- Two of these clamp the iron core of a servo rotor, one at each end, and anchor the glass bandage that holds the magnets on.
- Datum: the core's end face, outward.
- Shaft 38 mm; a collar or circlip up to 46 mm across bears on the outside.
- Four M4 rods on a 57 mm circle, nuts 3.2 mm high.
- Magnets end at the datum, 81 mm across. The bandage, 0.5 mm thick, runs over them and must end on this piece, pressed down by a ring of 80 mm nominal bore and 1 mm wall, whose lip covers this piece's outer end from 74 mm across outward.
- Nothing may pass 82 mm across. Beyond 11 mm the middle 50 mm must stay free.
- Magnet flux must not be shorted at the ends.
- 5,000 rpm; the finished rotor is balanced by removing metal here.
- 3,000 a year.

A steel plate touching the magnet ends would short their flux, so this is aluminium, turned from 6061 bar. At 3,000 a year a round piece like this needs no casting die.

The plate is 4 mm thick over the core, with a 12 mm long rim. Rods, nuts and circlip sit inside the rim's 73 mm bore, which also leaves the middle open.

Outside, the first 1.5 mm is level with the magnets. The surface then slopes down 1 mm in radius to a 79 mm bed, and the tape follows it. The bed ends at a shoulder 0.5 mm high, equal to the tape, so a ring can sit on tape and metal alike. One millimetre of drop is what gives that ring room inside 82 mm.

The rod holes are 4.5 mm, looser than a fit, because the bore already centres the plate. The rim is 3 mm thick at the bed, but it must not be drilled at balancing: tape and ring cover its outside, and the ring's lip covers its end. The holes go into the 4 mm floor inside the rim, clear of the nuts and at most 3 mm deep, so that the drill stays out of the core.

CAD program (OpenSCAD, mm):

```openscad
// End plate. It clamps the stack and beds the end of the bandage. The holes drilled in it at balancing differ from rotor to rotor, and are left out

$fn = 192;

EDGE = 0.5;
CLEAR = 4.5;
CORE_D = 75;
MAGNET_T = 3;
BANDAGE_T = 0.5;
CORE_BORE = 38;
VENT_CIRCLE = 57;
END_PLATE_T = 4;
RIM_L = 12;
RIM_BORE = 73;
RIM_STEP = 1;
RIM_EDGE = 0.3;
eps = 0.01;

MAGNET_R = CORE_D / 2 + MAGNET_T;
RIM_R = MAGNET_R - RIM_STEP;
TAPE_END = RIM_L - 2;
LIP_R = RIM_R + BANDAGE_T;
BORE_R = CORE_BORE / 2 + 0.03;

TAPE_BED = [[MAGNET_R, 1.5], [RIM_R, 3.5], [RIM_R, TAPE_END]];
END_PLATE_OUTSIDE = [
    [MAGNET_R, 0],
    each TAPE_BED,
    [LIP_R, TAPE_END],
    [LIP_R, RIM_L - RIM_EDGE],
    [LIP_R - RIM_EDGE, RIM_L]
];
END_PLATE_INSIDE = [
    [RIM_BORE / 2, RIM_L],
    [RIM_BORE / 2, END_PLATE_T],
    [BORE_R + EDGE, END_PLATE_T],
    [BORE_R, END_PLATE_T - EDGE],
    [BORE_R, EDGE],
    [BORE_R + EDGE, 0]
];

module rotor_ties() {
    for (angle = [45 : 90 : 315])
        rotate([0, 0, angle])
            translate([VENT_CIRCLE / 2, 0, -eps])
                cylinder(d = CLEAR, h = END_PLATE_T + 2 * eps);
}

difference() {
    rotate_extrude()
        polygon(concat(END_PLATE_OUTSIDE, END_PLATE_INSIDE));
    rotor_ties();
}
```
